Each of the four posts under a palletizing robot ends in this part, which spreads the post's load and joins it to a floor plate that is already anchored. The post is a 125 mm square steel tube, its axis the datum; two 12 mm steel ribs stand against its outward faces and reach 120.5 mm from the axis. The floor plate has M16 threads 38 mm inboard and 112 mm outboard of the axis, 96 mm to either side, and two anchors 188 mm outboard under 34 mm washers. An emergency stop can pull the post up with 22 kN, the floor is hosed down at times, and 1,200 are needed a year.

The pull of 22 kN has to pass from the post to screws beside it, so the part works as a plate in bending. Half the pull, 11 kN, acts 33.5 mm outside the post's face. In a plate 219 mm wide and 20 mm thick that gives 11,000 × 33.5 / (219 × 20² / 6) = 25 MPa, low for S235, which also welds readily to post and ribs.

The outline is 219 × 260 mm. It carries the whole length of both ribs and stops 26 mm short of the anchors' washers, so the nuts stay free for a spanner. The four 17.5 mm holes clear M16 screws, whose heads stand 21.5 mm from the post. Outline and holes are laser-cut in one go. The corners are rounded to 6 mm, and tumbling takes off the sharp edges before welding and painting.

CAD program (OpenSCAD, mm):

```openscad
// Foot.

$fn = 96;

PLATE_T = 25;
FOOT_TOP = 45;
CLEARANCE = 17.5;  // ISO 273, M16
FOOT_BOLTS = [for (x = [-38, 112], y = [-96, 96]) [x, y]];
eps = 0.01;

module oblong(u0, u1, v0, v1, radius) {
    translate([u0, v0])
        offset(r = radius)
            offset(delta = -radius)
                square([u1 - u0, v1 - v0]);
}

difference() {
    translate([0, 0, PLATE_T])
        linear_extrude(FOOT_TOP - PLATE_T)
            oblong(-74, 145, -130, 130, 6);

    for (at = FOOT_BOLTS)
        translate([at[0], at[1], PLATE_T - eps])
            cylinder(d = CLEARANCE, h = FOOT_TOP - PLATE_T + 2 * eps);
}
```
